The tail hose of a pool cleaner whips about over floor and walls. Along it sit six carriers, each of which holds one replaceable wear ring; design the carrier. That makes 240,000 a year.

The hose is soft, 16 mm outside and 12 bore, and the carrier must stay where it is pushed on, with no clamp. The ring is 26.1 mm in bore and 10 wide, slightly elastic, and is slipped on over one end of the carrier. It should sit in the middle, free to turn but unable to walk off. Ends must not cut the hose when it bends or catch on steps and ladders, and the carrier must not float the tail. It works in chlorinated water and sun.

The grip comes from the bore: 15.2 mm in the middle on a 16 mm hose, opening to 15.7 just inside the rims so that it starts easily. A length of 48 mm gives the fit enough hose to hold on to.

The ring runs in a groove 25.8 across and 10.6 wide, so it has 0.3 mm of play on the diameter and 0.6 endwise. The lands beside it are 27 mm. The ring stretches 3.4% to pass them and then cannot walk off.

Outside the lands the body tapers to 21.4 mm with rounded ends, which lead the ring on and slide past edges.

Both rims of the bore are rounded to a 1 mm radius. Square corners there, 15.7 mm across on a 16 mm hose, would cut into it as it bends. The end faces, about 1.4 mm wide inside their outer rounding, have room for it and keep 0.4 mm of flat. Between the rounded rims, 46 mm of bore is left to grip.

PVC is denser than water, so the tail stays down. It is injection moulded in a UV-stabilised grade. The bore widens from the middle to both ends, so two core pins meet there and pull out freely.

The model, in FreeCAD:

```python
"""Sleeve."""

import FreeCAD as App
import Part
from FreeCAD import Vector

SWEEP_HOSE = (12, 16)
SLEEVE_L = 48
SLEEVE_D = 27
RING_W = 10
GROOVE_D = 25.8

bore, h, w = SWEEP_HOSE[1] / 2 - 0.4, SLEEVE_L / 2, RING_W / 2 + 0.3
half = [(GROOVE_D / 2, w), (SLEEVE_D / 2, w), (SLEEVE_D / 2, h - 9), (11, h - 6), (10.7, h), (bore + 0.25, h)]


def circles(shape, radius, z):
    return [
        e
        for e in shape.Edges
        if isinstance(e.Curve, Part.Circle)
        and abs(e.Curve.Radius - radius) < 0.01
        and abs(abs(e.Curve.Center.z) - z) < 0.01
    ]


profile = [(bore, 0)] + [(r, -z) for r, z in half[::-1]] + half + [(bore, 0)]
wire = Part.makePolygon([Vector(r, 0, z) for r, z in profile])
result = Part.Face(wire).revolve(Vector(0, 0, 0), Vector(0, 0, 1), 360)

# shoulders
result = result.makeFillet(6, circles(result, SLEEVE_D / 2, h - 9))

# outer rims of the two ends
result = result.makeFillet(1.5, circles(result, 10.7, h))

# rims of the bore, which must not cut the hose
result = result.makeFillet(1, circles(result, bore + 0.25, h))

Part.show(result)
```
